Five clamps hold a pair of cable conduits along a robot arm, and a sixth holds a bundle of cables and a single cable in rubber sleeves of the same diameter. Each consists of two halves, and one shape has to serve as both, which makes twelve to a robot and 4,800 a year.

The conduits are corrugated plastic, 31 mm in outside diameter, side by side with their axes 35 mm apart. Their common plane lies 22 mm above the mounting face, and the halves meet in it. Two M6 screws pass through both halves into the mount, 47 mm either side of the middle.

The conduits must not slip as the arm moves. They have to come out sideways, without being unplugged. The clamps meet oil mist, splashed water and constant vibration.

At 4,800 a year a mould pays. Glass-filled PA6 is stiff enough to keep its grip and stands oil.

Each half has two arches with a 30.4 mm bore. Closed round a 31 mm conduit, they squeeze it by 0.6 mm, which stops it from slipping. The clamp is 34 mm long.

Posts round the screw holes rise the full 22 mm from the joint to the mounting face. They take the screws' force in compression, while the arches end 3.8 mm short of the mount. At the 10 N m usual for M6, a screw would pull about 8.3 kN, which would put some 190 MPa under its 10 mm head and crush the plastic. The screws are therefore tightened to 2 N m and no more, which gives 1.7 kN and 38 MPa. As the plastic creeps and the arm vibrates, they are set in threadlocker, which keeps them from turning when some of that pull is lost. The arches and the plate that joins them to the posts are 3 mm thick, so they cool evenly. Only the web between the two conduits is thicker, at least 4.6 mm; it cools last and may sink a little, but the posts still set the joint.

Everything opens along one direction. The outline tapers by 1.5° and the posts by 1°, and the holes narrow from 7.2 to 6.6 mm, so the part leaves a two-plate mould without slides. The half is symmetrical, so a second one turned over closes the clamp.

The part in build123d (millimetres):

```python
"""Clamp half. Two of these, face to face, grip both conduits.

The joint is at z = 0 and the lower half's mounting face at z = 22, so that half is drawn upside down. The conduits run along x.
"""

from build123d import *

def rod(d, z0, z1, on=Plane.XY, at=(0, 0)):
    return Solid.make_cylinder(d / 2, z1 - z0, Plane(on.from_local_coords((*at, z0)), on.x_dir, on.z_dir))


def block(x0, x1, y0, y1, z0, z1, radius=0, along=None):
    box = Solid.make_box(x1 - x0, y1 - y0, z1 - z0, Plane((x0, y0, z0)))
    return box.fillet(radius, box.edges().filter_by(along) if along else box.edges()) if radius else box


CONDUIT_D, CONDUIT_PITCH, CLAMP_W, CLAMP_H, CLAMP_WALL, CLAMP_HOLES = 31, 35, 34, 22, 3, [(0, -47), (0, 47)]
CLAMP_BORE = CONDUIT_D - 0.6


def clamp_bores(d, length):
    return [rod(d, -length / 2, length / 2, Plane.YZ, (side * CONDUIT_PITCH / 2, 0)) for side in (-1, 1)]


reach = CLAMP_HOLES[1][1]
with BuildPart() as clamp:
    add(clamp_bores(CLAMP_BORE + 2 * CLAMP_WALL, CLAMP_W + 2))
    add(block(-CLAMP_W, CLAMP_W, -reach - 20, reach + 20, 0, CLAMP_WALL))
    with BuildSketch():
        RectangleRounded(CLAMP_W, 2 * reach + 16, 6)
    extrude(amount=CLAMP_H, taper=1.5, mode=Mode.INTERSECT)
    with BuildSketch(), Locations(*CLAMP_HOLES):
        Circle(6.2)  # posts for M6 screws at 2 N m, in threadlocker: the usual 10 N m would crush them
    extrude(amount=CLAMP_H, taper=1)
    add(clamp_bores(CLAMP_BORE, CLAMP_W + 2), mode=Mode.SUBTRACT)
    with Locations(*CLAMP_HOLES):
        Cone(3.6, 3.3, CLAMP_H, align=(Align.CENTER, Align.CENTER, Align.MIN), mode=Mode.SUBTRACT)

result = clamp.part
```
